Two clamps hold each lift motor's plate on a carbon boom, 30 mm outside with a 1 mm wall. Design the upper half of the clamp; 480 a year.

Heights are from the tube's axis. The plate's underside is at 19 mm. It has M3 threads 19.8 mm to each side of the axis. The lower half's top faces stop 0.5 mm below the axis. M3 × 35 screws come up through both halves into the plate and are tightened to 1.5 kN each.

The rotor's direction must be set exactly and cannot be allowed to creep round the tube, so a 3 × 6 mm steel dowel has to lock this half to the tube's top. Per clamp, the rotor lifts up to 70 N, and its torque adds about 75 N sideways. The motor just above gets hot. Along the tube, keep to 14 mm.

Nylon would creep under screws at 1.5 kN beside a hot motor, and the rotor would slowly lose its angle. I mill the saddle from 6061 and anodise it, which also parts the metal from the carbon.

It is a plain block, 47 × 18.5 mm and 10 thick, with a half-round seat of 15 mm radius. Its whole profile can be milled from one side, and only the vertical holes need a second set-up. The flat top carries the motor plate directly.

The lower face stops 0.5 mm above the axis. With the other half that leaves a 1 mm gap, so the screws grip the tube before the halves meet. The 3.4 mm screw holes leave 3 mm of metal towards the tube and 2 mm outside.

Over the tube there are 4 mm of metal. The 3.05 mm dowel hole runs through them, and the dowel reaches on through the tube's wall. The dowel has 0.05 mm of play in this hole, so it is bonded into the saddle with epoxy. Left dry, it could drop into the tube and no longer lock the rotor's angle.

The model, in CadQuery:

```python
"""Clamp saddle. The saddle over the tube (1) or the cap under it."""

import cadquery as cq

UPPER = 1
M3_CLEAR = 3.4
BOOM = (30, 28)
DOWEL_HOLE = 3.05
CLAMP_WIDTH = 10
CLAMP_R = 21
CLAMP_HALF = 23.5
CLAMP_SCREW_Y = 19.8
CLAMP_EAR = 12
CLAMP_SPLIT = 0.5
PLATE_Z = 19
half = UPPER

if half == UPPER:
    clamp = (
        cq.Workplane("YZ")
        .center(0, (PLATE_Z + CLAMP_SPLIT) / 2)
        .rect(2 * CLAMP_HALF, PLATE_Z - CLAMP_SPLIT)
        .extrude(CLAMP_WIDTH / 2, both=True)
    )
else:
    neck = CLAMP_SCREW_Y - 5
    ears = (
        cq.Workplane("YZ")
        .center(0, -(CLAMP_EAR + CLAMP_SPLIT) / 2)
        .rect(2 * CLAMP_HALF, CLAMP_EAR - CLAMP_SPLIT)
        .extrude(CLAMP_WIDTH / 2, both=True)
    )
    clamp = (
        cq.Workplane("YZ")
        .circle(CLAMP_R)
        .extrude(CLAMP_WIDTH / 2, both=True)
        .intersect(
            cq.Workplane("YZ")
            .center(0, -CLAMP_EAR - 20)
            .rect(2 * neck, 40)
            .extrude(CLAMP_WIDTH / 2, both=True)
        )
        .union(ears)
        .edges("|X")
        .filter(lambda e: abs(e.Center().z + CLAMP_EAR) < 0.01 and abs(e.Center().y) < neck + 0.01)
        .fillet(2.1)
    )

clamp = clamp.cut(cq.Workplane("YZ").circle(BOOM[0] / 2).extrude(CLAMP_WIDTH, both=True))
clamp = clamp.cut(
    cq.Workplane("XY")
    .pushPoints([(0, -CLAMP_SCREW_Y), (0, CLAMP_SCREW_Y)])
    .circle(M3_CLEAR / 2)
    .extrude(30, both=True)
)
if half == UPPER:
    clamp = clamp.cut(cq.Workplane("XY").circle(DOWEL_HOLE / 2).extrude(30, both=True))

result = clamp
```
